The body of a driverless truck needs its roof; 40 a year. It is welded to two cheeks, 3 thick, whose inner faces are 1,154 apart, and lifts off with them.

Heights are from the floor, depths from the front wall's front face. The front wall ends at 1,378, and the tail panel at 1,256, its outer face 1,250 back. Stay under 1,500. Two electrics boxes, with lids at 1,254, handles up to 1,315 and centres 315 and 815 back, must be reached without lifting the roof. Heat and battery hydrogen need 460 cm² of outlet.

It carries two stop buttons with M22 stems, 500 to each side and 285 back, and a beacon on three M6 screws, on an 80 circle 490 to the right and 840 back, with a cable of 9. Stiffening rails beneath, 287 to each side, take the cover's M6 screws 100, 500 and 900 back, and four sling hooks 455 and 855 back.

I fold the roof from one sheet of 3 mm S235, so no seam runs across the top. It is flat at 1,440, drops at 45 degrees to the front wall and slopes down to the tail from 935 back, ending in a short upright lip. Three straight bends suit a press brake, made from the tail forward.

A hatch opening of 520 × 790 lies over the boxes. Its corners have a radius of 20. It ends before the slope, so the rear box is partly reached under its edge.

The outlet sits in the slope, close under the highest level, where warm air and hydrogen gather: 49 slots of 120 × 8, each 9.5 cm², make 464. Small slots keep the sheet stiff.

Holes of 22.5 take the buttons, 6.6 the M6 screws and 14 the cable with its grommet. The hook holes are 24 and lie over the rails, which take the lifting load.

CAD program (FreeCAD, mm):

```python
"""Roof. x runs to the right from the middle, y rearward and z up from the floor; the front wall's front face lies at y = 245, so depths are y - 245."""

import math
import FreeCAD as App
import Part
from FreeCAD import Vector

CLEAR = {3: 3.4, 4: 4.5, 5: 5.5, 6: 6.6, 8: 9, 10: 11, 12: 13.5, 16: 17.5, 20: 22}
HALF_WIDTH, SKIN = 580, 3
WALL_Y = 245
TAIL_Y = 1495
ROOF_Z, BROW, SLOPE_Y, SHOULDER_Z, SEAM_Z = 1440, 60, 1180, 1275, 1260
PANEL_THREAD = 22  # M22 x 1.5 stems of the panel parts
BEACON_AT = (490, 1085)
BEACON_LEAD_Y = 885
STOP_AT = (500, 530)
VENT, VENT_PITCH, VENT_COUNT, VENT_DOWN = (120, 8), (150, 20), (7, 7), 100  # 460 cm2 in the slope of the roof
HATCH_Y = 745
HATCH_OPENING = (520, 790)
HATCH_SCREW_PITCH = 400
HATCH_RAIL_X = 287
HOOK_YS = (700, 1100)
HOOK_D = 24
SKIN_X = HALF_WIDTH - SKIN


def row(count, pitch, middle=0):
    return [middle + pitch * (k - (count - 1) / 2) for k in range(count)]


def polar(radius, angle, middle=(0, 0)):
    return (middle[0] + radius * math.cos(math.radians(angle)), middle[1] + radius * math.sin(math.radians(angle)))


def ring(pcd, count, start=0, middle=(0, 0)):
    return [polar(pcd / 2, start + 360 * k / count, middle) for k in range(count)]


def paired(points):
    """The points, and their mirror images on the left side."""
    return [(side * u, *rest) for side in (1, -1) for u, *rest in points]


def shifted(points, by):
    return [(u + by[0], v + by[1]) for u, v in points]


ROOF_PART_HOLES = ring(80, 3, 90)
HATCH_SCREW_YS = row(3, HATCH_SCREW_PITCH, HATCH_Y)
HATCH_SCREWS = paired([(HATCH_RAIL_X, y) for y in HATCH_SCREW_YS])


def post(d, z0, z1, at=((0, 0),)):
    return [Part.makeCylinder(d / 2, abs(z1 - z0), Vector(u, v, min(z0, z1))) for u, v in at]


def outline(*points):
    """A face through corners (u, v), or (u, v, radius) where they are rounded."""
    spots = [Vector(p[0], p[1], 0) for p in points]
    corners = []
    for k, p in enumerate(points):
        spot = spots[k]
        if len(p) == 2:
            corners.append((spot,))
            continue
        radius = p[2]
        back = (spots[k - 1] - spot).normalize()
        ahead = (spots[(k + 1) % len(spots)] - spot).normalize()
        half = back.getAngle(ahead) / 2
        inward = (back + ahead).normalize()
        reach = radius / math.tan(half)
        corners.append((spot + back * reach, spot + inward * (radius / math.sin(half) - radius), spot + ahead * reach))
    edges = []
    for k, corner in enumerate(corners):
        edges.append(Part.LineSegment(corners[k - 1][-1], corner[0]).toShape())
        if len(corner) == 3:
            edges.append(Part.Arc(*corner).toShape())
    return Part.Face(Part.Wire(edges))


def folded(t, radius, *path):
    """The section of a sheet, t thick, that lies to the right of the path. radius is the inside one, unless a corner names its own."""
    spots = [Vector(p[0], p[1], 0) for p in path]
    ways = [(b - a).normalize() for a, b in zip(spots, spots[1:])]
    normals = [Vector(w.y, -w.x, 0) for w in ways]
    start, end = spots[0] + normals[0] * t, spots[-1] + normals[-1] * t
    near, far = [path[0]], [(start.x, start.y)]
    for k, corner in enumerate(path[1:-1], 1):
        inside = corner[2] if len(corner) == 3 else radius
        turns_right = ways[k - 1].cross(ways[k]).z < 0
        mitre = spots[k] + (normals[k - 1] + normals[k]) * (t / (1 + normals[k - 1].dot(normals[k])))
        near.append((*corner[:2], inside + t * turns_right))
        far.append((mitre.x, mitre.y, inside + t * (not turns_right)))
    return outline(*near, path[-1], (end.x, end.y), *reversed(far))


def slot(length, width, depth, u, v):
    """A slot along x around (u, v), from z = -depth up to 0."""
    r = width / 2
    x = length / 2 - r
    wire = Part.Wire([
        Part.LineSegment(Vector(u - x, v - r, -depth), Vector(u + x, v - r, -depth)).toShape(),
        Part.Arc(Vector(u + x, v - r, -depth), Vector(u + x + r, v, -depth), Vector(u + x, v + r, -depth)).toShape(),
        Part.LineSegment(Vector(u + x, v + r, -depth), Vector(u - x, v + r, -depth)).toShape(),
        Part.Arc(Vector(u - x, v + r, -depth), Vector(u - x - r, v, -depth), Vector(u - x, v - r, -depth)).toShape(),
    ])
    return Part.Face(wire).extrude(Vector(0, 0, depth))


ROOF_LINE = [(WALL_Y, ROOF_Z - BROW + 2.2), (WALL_Y + BROW - 2.2, ROOF_Z), (SLOPE_Y, ROOF_Z), (TAIL_Y, SHOULDER_Z), (TAIL_Y, SEAM_Z)]

# the section's u runs along y and its v along z
roof = folded(SKIN, SKIN, *ROOF_LINE).extrude(Vector(0, 0, 2 * SKIN_X))
roof.Placement = App.Placement(Vector(-SKIN_X, 0, 0), App.Rotation(Vector(1, 1, 1), 120))

cuts = []
for d, points in ((CLEAR[6], shifted(ROOF_PART_HOLES, BEACON_AT) + HATCH_SCREWS), (HOOK_D, paired([(HATCH_RAIL_X, y) for y in HOOK_YS])),
                  (PANEL_THREAD + 0.5, paired([STOP_AT])), (14, [(BEACON_AT[0], BEACON_LEAD_Y)])):
    cuts += post(d, ROOF_Z - SKIN, ROOF_Z, points)

hatch_x, hatch_y = HATCH_OPENING[0] / 2, HATCH_OPENING[1] / 2
hatch = outline((-hatch_x, HATCH_Y - hatch_y, 20), (hatch_x, HATCH_Y - hatch_y, 20),
                (hatch_x, HATCH_Y + hatch_y, 20), (-hatch_x, HATCH_Y + hatch_y, 20)).extrude(Vector(0, 0, SKIN))
hatch.translate(Vector(0, 0, ROOF_Z - SKIN))
cuts.append(hatch)

fall = math.degrees(math.atan2(ROOF_Z - SHOULDER_Z, TAIL_Y - SLOPE_Y))
slope = App.Placement(Vector(0, SLOPE_Y, ROOF_Z), App.Rotation(Vector(1, 0, 0), -fall))
for u in row(VENT_COUNT[0], VENT_PITCH[0]):  # heat and the battery's hydrogen leave at the top
    for v in row(VENT_COUNT[1], VENT_PITCH[1], VENT_DOWN):
        vent = slot(*VENT, SKIN, u, v)
        vent.Placement = slope
        cuts.append(vent)

result = roof.cut(cuts)
Part.show(result)
```
